This plate fits a 7.2 kg pump to a coolant tank whose lid has a 145 mm round hole and two M6 threads, each 82 mm from the hole's centre on one diameter. The pump's round flange is 146 mm across and has a 90 mm spigot up to about 4 mm deep, below which an 88 mm body hangs into the tank; its two M6 bolts are 64 mm from the centre, with nuts and 11.8 mm washers underneath. Coolant splashes it, other tanks will need other hole patterns, and 4,000 are needed a year.

Tanks differ, so the plate should need no tooling. It is laser cut from 3.04 mm S235, tumbled to take off the burrs, and painted against coolant. A new tank changes only the cutting file.

The 92 mm bore clears the spigot by 1 mm all round. Both pairs of 7 mm holes lie on one diagonal, with 11 mm of steel between them. At 64 mm radius the flange's nuts and washers reach 70 mm from the centre, inside the lid's 72.5 mm, so the plate lies flat.

The outline is a 162 mm square, which covers the hole's edge by 8.5 mm at the narrowest. Its corners are cut back by 34 mm, which leaves 5 mm of steel outside the tank's bolt holes.

The model, in CadQuery:

```python
"""Adapter plate."""

import cadquery as cq

PLATE_W, PLATE_CORNER, PLATE_T, PLATE_BORE = 162, 34, 3.04, 92
BOLT_R, TANK_BOLT_R, BOLT_ANGLE, BOLT_HOLE = 64, 82, 45, 7

plate = (
    cq.Workplane("XY")
    .rect(PLATE_W, PLATE_W)
    .extrude(PLATE_T)
    .edges("|Z")
    .chamfer(PLATE_CORNER)
    .edges("|Z")
    .fillet(1.5)
    .faces(">Z")
    .workplane()
    .hole(PLATE_BORE)
)
for r in (BOLT_R, TANK_BOLT_R):
    plate = (
        plate.faces(">Z")
        .workplane()
        .polarArray(r, BOLT_ANGLE, 360, 2)
        .hole(BOLT_HOLE)
    )

result = plate
```
